Please design the wall that closes the back of a forging manipulator's frame and holds its ballast. Datum: the machine's centre line, the top of the deck it stands on, and the wall's front face.

- In front: the ends of two 40 mm side plates, outer faces 1,260 mm apart, reaching 200 mm above the deck. The wall is joined for good to these and to the deck.
- Behind: two ballast slabs, together 160 mm thick and 914 kg. They stand on the deck and have 26 mm holes for M24 at 420 mm either side, 140 and 510 mm up. Allow a jolt of 1 g rearward.
- On top, 650 mm up: the driver's floor, with 13.5 mm holes at 560 mm either side, 15 mm behind the front face.
- On both ends: sheet covers with 11 mm holes 290 and 590 mm up, also 15 mm back.

Covers and slabs must come off from outside, with no access to the wall's front. Six a year.

Everything bolts on from outside and nobody can hold a nut in front, so the wall itself carries all the threads. That settles its thickness more than strength does: a 1 g jolt on 914 kg is 9 kN, or 2.2 kN for each of four bolts.

I take 30 mm S355 plate, 1,260 × 650 mm, which welds readily to deck and side plates. The M24 ballast bolts get 30 mm of thread, 1.25 times their diameter. The edges are thick enough to tap as well: M12, 26 mm deep, in the top for the floor, and M10, 22 mm deep, in the ends for the covers. All lie in the middle of the thickness, so an M12 hole still has 9 mm of steel on each side.

The outline is a plain rectangle cut from plate. The holes are drilled in a jig and tapped. The wall weighs about 193 kg, which is welcome at this end of the machine.

The part in CadQuery (millimetres):

```python
"""Rear wall, drawn lying flat: x runs from the machine's centre line, y is the height above the ground (the deck's top is at 840),
and z runs forward from the wall's rear face (the front face is at 30)."""

import cadquery as cq

SIDES = (1, -1)
SIDE_X = 590
SIDE_T = 40
LEG_X = SIDE_X + SIDE_T
BULKHEAD_Y, BULKHEAD_T, REAR_WALL_Y, REAR_WALL_T = 1420, 30, 2300, 30
STEER_DECK_Z, STEER_DECK_T = 800, 40
BALLAST_BOLTS = [(s * 420, z) for s in SIDES for z in (980, 1350)]
FLOOR_Z = 1500
FLOOR_T = 10
BAY_BOLT_ZS = (1130, 1430)
STATION_BOLTS = [(s * x, y) for x, y in ((300, BULKHEAD_Y + BULKHEAD_T / 2), (560, REAR_WALL_Y + REAR_WALL_T / 2)) for s in SIDES]

bottom = STEER_DECK_Z + STEER_DECK_T
top = FLOOR_Z - FLOOR_T

wall = (
    cq.Workplane("XY")
    .box(2 * LEG_X, top - bottom, REAR_WALL_T, centered=(True, False, False))
    .translate((0, bottom, 0))
)

# ballast bolts, through the wall
wall = (
    wall.copyWorkplane(cq.Workplane("XY", origin=(0, 0, REAR_WALL_T)))
    .pushPoints(BALLAST_BOLTS)
    .hole(24)
)

# station bolts, down from the top edge
wall = (
    wall.copyWorkplane(cq.Workplane("XZ", origin=(0, top, REAR_WALL_T / 2)))
    .pushPoints([(x, 0) for x, _ in STATION_BOLTS[2:]])
    .circle(12 / 2)
    .cutBlind(26)
)

# bay bolts, inward from both side edges
for s in SIDES:
    wall = (
        wall.copyWorkplane(cq.Workplane("YZ", origin=(s * LEG_X, 0, REAR_WALL_T / 2)))
        .pushPoints([(z, 0) for z in BAY_BOLT_ZS])
        .circle(10 / 2)
        .cutBlind(-s * 22)
    )

result = wall
```
